An indoor robot drives and brakes on two wheels. This part is the tread of one.

- It sits on a black-anodised aluminium hub with a plain cylindrical seat, 146 mm in diameter and 38 mm long. The hub has a machined 64 mm bore on the same axis.
- The axle is 80 mm above the floor, so the finished wheel must measure 160 mm.
- It carries up to 300 N and passes 19 N m at peak, in both directions, without creeping on the hub.
- Floors are smooth vinyl or sealed concrete, sometimes damp after mopping. Grip matters more than low rolling drag.
- The robot turns on the spot many times a day. Each wheel then rolls round a circle of 189 mm radius, which scrubs the tread.
- No air to maintain.

The yearly need is 400.

Grip on smooth floors calls for rubber, and the sizes leave a solid ring 7 mm thick. I choose natural rubber, pressed and bonded directly onto the finished hub. Rubber holds poorly on sealed anodising, so the seat is first blasted bare and coated with a bonding agent. The bond covers the whole 38 mm seat, so torque needs no keys or lips. In the mould a spigot centres the hub by its bore, which keeps the tread true.

Each shoulder has 60 grooves, 2.5 mm wide and 1.5 mm deep, which reach 13 mm in from the side face. They run out through the rounded edge, so water can leave the contact patch. A plain band 12 mm wide stays between the two rows and rolls without a break.

The mould parts along the middle of that band. Every groove runs out through the edge on its own side, so both halves draw straight off. The outer edges are rounded by 4 mm.

CAD program (CadQuery, mm):

```python
"""Tyre. z runs outward along the axle from the mounting face of the wheel's gearbox, 14 mm inboard of the tread."""

import cadquery as cq

WHEEL_D = 160
WHEEL_W = 38
WHEEL_IN = 14
TREAD = 7
HUB_D = WHEEL_D - 2 * TREAD
GROOVES, GROOVE_W, GROOVE_L, GROOVE_DEPTH = 60, 2.5, 13, 1.5  # in each shoulder of the tread

tyre = (
    cq.Workplane("XY", origin=(0, 0, WHEEL_IN))
    .circle(WHEEL_D / 2)
    .extrude(WHEEL_W)
    .edges("%CIRCLE")
    .fillet(4)
    .faces(">Z")
    .workplane()
    .hole(HUB_D)
)
grooves = (
    cq.Workplane("XY", origin=(0, 0, WHEEL_IN))
    .polarArray(WHEEL_D / 2, 180 / GROOVES, 360, GROOVES)
    .rect(2 * GROOVE_DEPTH, GROOVE_W)
    .extrude(GROOVE_L)
)

result = tyre.cut(grooves).cut(grooves.translate((0, 0, WHEEL_W - GROOVE_L)))
```
